Between the legs of a telescope tripod, three level arms run out from the middle at 0°, 120° and 240°. This part lies on them as a shelf and keeps them in one plane, so that the tripod can't fold in use. Datum: the tripod's middle, on top of the arms.

- Each arm is 32 mm wide, with an M5 hand screw coming up through it 148 mm from the middle.
- Its hinges are 40 mm out and 8 mm below the datum, and 239 mm out and 15 mm below. The leg pulls the outer one with 160 N.
- A ridge 2.5 mm high crosses each arm from 174 mm outward.
- Load: 3 kg of eyepieces and battery, which must not roll off.
- Taken off by hand, without tools, before the tripod is folded.
- Night dew, −10 to 40 °C.
- 4,000 a year.

A shelf that also locks three arms must be stiff across its whole span, yet light. Steel sheet of 1 mm does this once its edges are folded. It is laser cut, bent and powder coated against dew.

The floor has six sides: three short tips over the arms, 166 mm from the middle and so 8 mm inside the ridges, and three long sides at 98 mm. The tips are about 35 mm wide, just over the arms' 32 mm.

All six edges fold up 26 mm. The rims keep eyepieces in and carry the bending. Each arm brings at most 10 × 239 + 160 × 7 = 3,510 N mm. Two rims alone give 2 × 26² / 6 = 225 mm³, hence about 16 MPa.

Each bend stops 1 mm short of its corner, so neighbouring rims fold freely and need no welding. The sheet is too thin to tap, so 6.4 mm holes at 148 mm take pressed-in M5 nuts.

The part in build123d (millimetres):

```python
"""Tray."""

import math
from build123d import *

CUT = Mode.SUBTRACT
Z = Vector(0, 0, 1)


def sin(degrees):
    return math.sin(math.radians(degrees))


def cos(degrees):
    return math.cos(math.radians(degrees))


def tan(degrees):
    return math.tan(math.radians(degrees))


def polar(radius, degrees, centre=(0, 0)):
    return centre[0] + radius * cos(degrees), centre[1] + radius * sin(degrees)


def bearing(start, end):
    """The direction from one point of a sketch to another, in degrees."""
    return math.degrees(math.atan2(end[1] - start[1], end[0] - start[0]))


LEG_ANGLES = (0, 120, 240)
TRAY_SCREW = 148
TRAY_TIP, TRAY_SIDE, TRAY_RIM, TRAY_SHEET, TRAY_BEND, TRAY_GAP = 166, 98, 26, 1, 1, 1


def segments(corners):
    """The lines and arcs round an outline of corners (x, y) or (x, y, radius): (start, end, radius), positive where it turns left."""
    bends = []
    for before, corner, after in zip([corners[-1], *corners], corners, [*corners[1:], corners[0]]):
        here, radius = Vector(corner[:2]), corner[2] if len(corner) > 2 else 0
        come, go = (here - Vector(before[:2])).normalized(), (Vector(after[:2]) - here).normalized()
        turn = math.atan2(come.cross(go).Z, come.dot(go))
        reach = radius * math.tan(abs(turn) / 2)
        bends.append((here - come * reach, here + go * reach, math.copysign(radius, turn)))
    lines = [(bend[1], following[0], 0) for bend, following in zip(bends, [*bends[1:], bends[0]])]
    return [((a.X, a.Y), (b.X, b.Y), r) for pair in zip(bends, lines) for a, b, r in pair if (a - b).length > 1e-6]


def inset(corners, distance):
    """An anticlockwise outline moved inward."""
    moved = []
    for before, corner, after in zip([corners[-1], *corners], corners, [*corners[1:], corners[0]]):
        here, radius = Vector(corner[:2]), corner[2] if len(corner) > 2 else 0
        come, go = (here - Vector(before[:2])).normalized(), (Vector(after[:2]) - here).normalized()
        place = here + Z.cross(come + go) * (distance / (1 + come.dot(go)))
        moved.append((place.X, place.Y, radius and max(radius - distance * math.copysign(1, come.cross(go).Z), 0.3)))
    return moved


def arc_middle(start, end, radius):
    chord = math.dist(start, end)
    rise = abs(radius) - math.sqrt(max(radius**2 - chord**2 / 4, 0))
    return polar(math.copysign(rise, radius), bearing(start, end) - 90, ((start[0] + end[0]) / 2, (start[1] + end[1]) / 2))


def sketch(corners, plane=Plane.XY):
    edges = [Edge.make_three_point_arc(a, arc_middle(a, b, r), b) if r else Edge.make_line(a, b) for a, b, r in segments(corners)]
    return Face(Wire(edges)).moved(plane.location)


def prism(corners, start, end, draft=0, plane=Plane.XY, mode=Mode.ADD):
    """Extrudes an outline from one level of the plane to another, narrowing by the draft."""
    if draft:
        loft([sketch(corners, plane.offset(start)), sketch(inset(corners, abs(end - start) * tan(draft)), plane.offset(end))], ruled=True, mode=mode)
    else:
        extrude(sketch(corners, plane.offset(start)), end - start, dir=plane.z_dir, mode=mode)


def turned(profile, plane=Plane.XY, mode=Mode.ADD):
    """Revolves a profile of (radius, height) about the plane's normal."""
    revolve(sketch(profile, Plane(plane.origin, plane.x_dir, -plane.y_dir)), Axis(plane.origin, plane.z_dir), mode=mode)


def post(at, d, start, end, draft=0, plane=Plane.XY, mode=Mode.ADD):
    """A round boss or hole from one level of the plane to another, narrowing by the draft."""
    turned([(0, start), (d / 2, start), (d / 2 - abs(end - start) * tan(draft), end), (0, end)], plane.shift_origin(plane.from_local_coords(at)), mode)


def blank(corners, thickness, holes=()):
    """A flat piece with round holes (x, y, d)."""
    with BuildPart() as part:
        prism(corners, 0, thickness)
        for x, y, d in holes:
            post((x, y), d, -1, thickness + 1, mode=CUT)
    return part.part


def flange(start, end, thickness, radius, height, angle=90):
    """Bends a flange up from the edge start to end of an anticlockwise sheet that lies on Z = 0."""
    along = Vector(end) - Vector(start)
    outside = radius + thickness
    knee, inner_knee = outside * tan(angle / 2), radius * tan(angle / 2)
    tip = polar(height / sin(angle), angle, (knee, 0))
    section = [(0, 0), (knee, 0, outside), tip, polar(thickness, angle + 90, tip), (inner_knee, thickness, radius), (0, thickness)]
    prism(section, 0, -along.length, plane=Plane(start, along.cross(Z), -along))


TRAY_HALF_TIP = (TRAY_SIDE - TRAY_TIP * cos(60)) / sin(60)
TRAY_FLOOR = [p[:2] for p in inset([polar(math.hypot(TRAY_TIP, TRAY_HALF_TIP), a + side * bearing((0, 0), (TRAY_TIP, TRAY_HALF_TIP))) for a in LEG_ANGLES for side in (-1, 1)], TRAY_SHEET + TRAY_BEND)]
TRAY_EDGES = [(polar(TRAY_GAP, bearing(a, b), a), polar(TRAY_GAP, bearing(b, a), b)) for a, b in zip(TRAY_FLOOR, [*TRAY_FLOOR[1:], TRAY_FLOOR[0]])]
TRAY_HOLES = [(*polar(TRAY_SCREW, a), 6.4) for a in LEG_ANGLES]

with BuildPart() as part:
    add(blank([p for edge in TRAY_EDGES for p in edge], TRAY_SHEET, TRAY_HOLES))
    for start, end in TRAY_EDGES:
        flange(start, end, TRAY_SHEET, TRAY_BEND, TRAY_RIM)

result = part.part
```
